- Covers a steering belt beside a robot's wheel, and guides the wheel's cable into the frame.
- Datum: kingpin axis on the arm's top face; the frame lies toward −x.
- The arm's top is 54 mm wide with a round end, and has M4 threads at (−42, −11) and (−102, −11).
- Pulley: 48 mm across its flange, at z = 1 to 2. The belt runs toward −x, 46.4 mm over both strands, at z = 2.5 to 22.5.
- An 8 mm cable leaves the kingpin's top and runs along y = 0, centred at z = 40.5.
- The frame wall's face is at x = −116; its opening reaches y = ±30 and z = 48.5.
- The tyre swings past, 36 mm from the axis.
- Stones, spray and sun. Total: 800 a year.

At 800 a year a mould pays its way in repeatability, and ASA stands sun and knocks. The wall is 2.2 mm, with 1° of draft.

Space is tight on both sides. At its foot the hood is 54.8 mm wide, which leaves 8.6 mm to the tyre outside and 1.2 mm to the pulley's flange inside. The top is at z = 47.5, so 0.8 mm remains over the cable.

The end toward the frame is open for the belt. Above the belt an end wall hangs down to z = 25.5, with a slot about 10 mm wide for the cable. That end leans 3.5°, so the mould's halves shut against each other without rubbing.

Two screw posts stand between the belt's strands, 11 mm off centre, clear of belt and cable. Each has a deep well, so an M4 × 40 screw clamps at z = 32 and its head stays below the top.

The model, in FreeCAD:

```python
"""Belt hood. Here z counts from the ground, so the arm's top face, the brief's z = 0, is at 154.5."""

import math
import FreeCAD as App
import Part
from FreeCAD import Vector

DOWN = Vector(0, 0, -1)
CLEAR = {2.5: 2.9, 3: 3.4, 4: 4.5, 5: 5.5, 6: 6.6}
ARM_W = 54
ARM_TOP = 154.5
CHEEK_TOP = 180
HOOD_TOP, HOOD_END, HOOD_WALL, HOOD_SCREWS, HOOD_SEAT, HOOD_WELL = 202, -115, 2.2, [(-42, -11), (-102, -11)], 186.5, 8.2
SHUT_OFF = 3.5  # degrees by which the hood's open end leans, where the halves of the mould meet
HOOD_LEAD_W = 10


def cone(d0, d1, at, z1):
    """An upright boss or hole with draft."""
    return Part.makeCone(d0 / 2, d1 / 2, z1 - at[2], Vector(*at))


def slab(points, along):
    return Part.Face(Part.makePolygon(points + points[:1])).extrude(along)


def rounded(a, b, c, r):
    """Start, middle and end of the arc that rounds corner b between a and c."""
    u, v = (a - b).normalize(), (c - b).normalize()
    half = u.getAngle(v) / 2
    reach = r / math.tan(half)
    middle = b + (u + v).normalize() * (r / math.sin(half) - r)
    return b + u * reach, middle, b + v * reach


def hood_end(z):
    return HOOD_END + (z - ARM_TOP) * math.tan(math.radians(SHUT_OFF))


def hood_body(inset=0.0):
    """With 1 degree of draft, and open toward the frame."""
    foot, top, bevel = ARM_W / 2 + 0.4 - inset, HOOD_TOP - inset, 6 - 0.6 * inset
    eaves = foot - (top - bevel - ARM_TOP) * math.tan(math.radians(1))
    axis_foot, axis_top = Vector(0, 0, ARM_TOP), Vector(0, 0, top)
    side = [Vector(0, foot, ARM_TOP), Vector(0, eaves, top - bevel), Vector(0, eaves - bevel, top)]
    low = rounded(side[0], side[1], side[2], 4 - inset)
    high = rounded(side[1], side[2], axis_top, 4 - inset)
    section = Part.Face(Part.Wire([
        Part.LineSegment(axis_foot, side[0]).toShape(),
        Part.LineSegment(side[0], low[0]).toShape(),
        Part.Arc(*low).toShape(),
        Part.LineSegment(low[2], high[0]).toShape(),
        Part.Arc(*high).toShape(),
        Part.LineSegment(high[2], axis_top).toShape(),
        Part.LineSegment(axis_top, axis_foot).toShape(),
    ]))
    straight = section.translated(Vector(HOOD_END, 0, 0)).extrude(Vector(-HOOD_END, 0, 0))
    other = straight.mirror(Vector(0, 0, 0), Vector(0, 1, 0))
    nose = section.revolve(Vector(0, 0, 0), DOWN, 180)
    return straight.multiFuse([other, nose]).removeSplitter()


def hood_room():
    """Its hollow; an end wall hangs down to just over the belt, slotted for the wheel's lead."""
    inside = hood_end(HOOD_TOP) + 1.8
    end_wall = [(HOOD_END, CHEEK_TOP), (inside - 0.4, CHEEK_TOP), (inside, HOOD_TOP), (HOOD_END, HOOD_TOP)]
    slot = [(s * (HOOD_LEAD_W / 2 + more), z) for s, more, z in ((-1, 0.4, CHEEK_TOP), (1, 0.4, CHEEK_TOP), (1, 0, HOOD_TOP), (-1, 0, HOOD_TOP))]
    wall = slab([Vector(x, ARM_W, z) for x, z in end_wall], Vector(0, -2 * ARM_W, 0))
    wall = wall.cut(slab([Vector(HOOD_END, y, z) for y, z in slot], Vector(-HOOD_END, 0, 0)))
    return hood_body(HOOD_WALL).cut(wall)


outer, room = hood_body(), hood_room()
p = outer.cut(room)
for x, y in HOOD_SCREWS:
    p = p.fuse(cone(10.4, 12.4, (x, y, ARM_TOP), HOOD_TOP - 1))
    p = p.cut(cone(5.4, CLEAR[4], (x, y, ARM_TOP), HOOD_SEAT))
    p = p.cut(cone(HOOD_WELL - 0.6, HOOD_WELL, (x, y, HOOD_SEAT), HOOD_TOP))

lean = [(HOOD_END, ARM_TOP), (hood_end(HOOD_TOP), HOOD_TOP), (HOOD_END, HOOD_TOP)]
p = p.cut(slab([Vector(x, ARM_W, z) for x, z in lean], Vector(0, -2 * ARM_W, 0)))

result = p.removeSplitter()
Part.show(result)
```
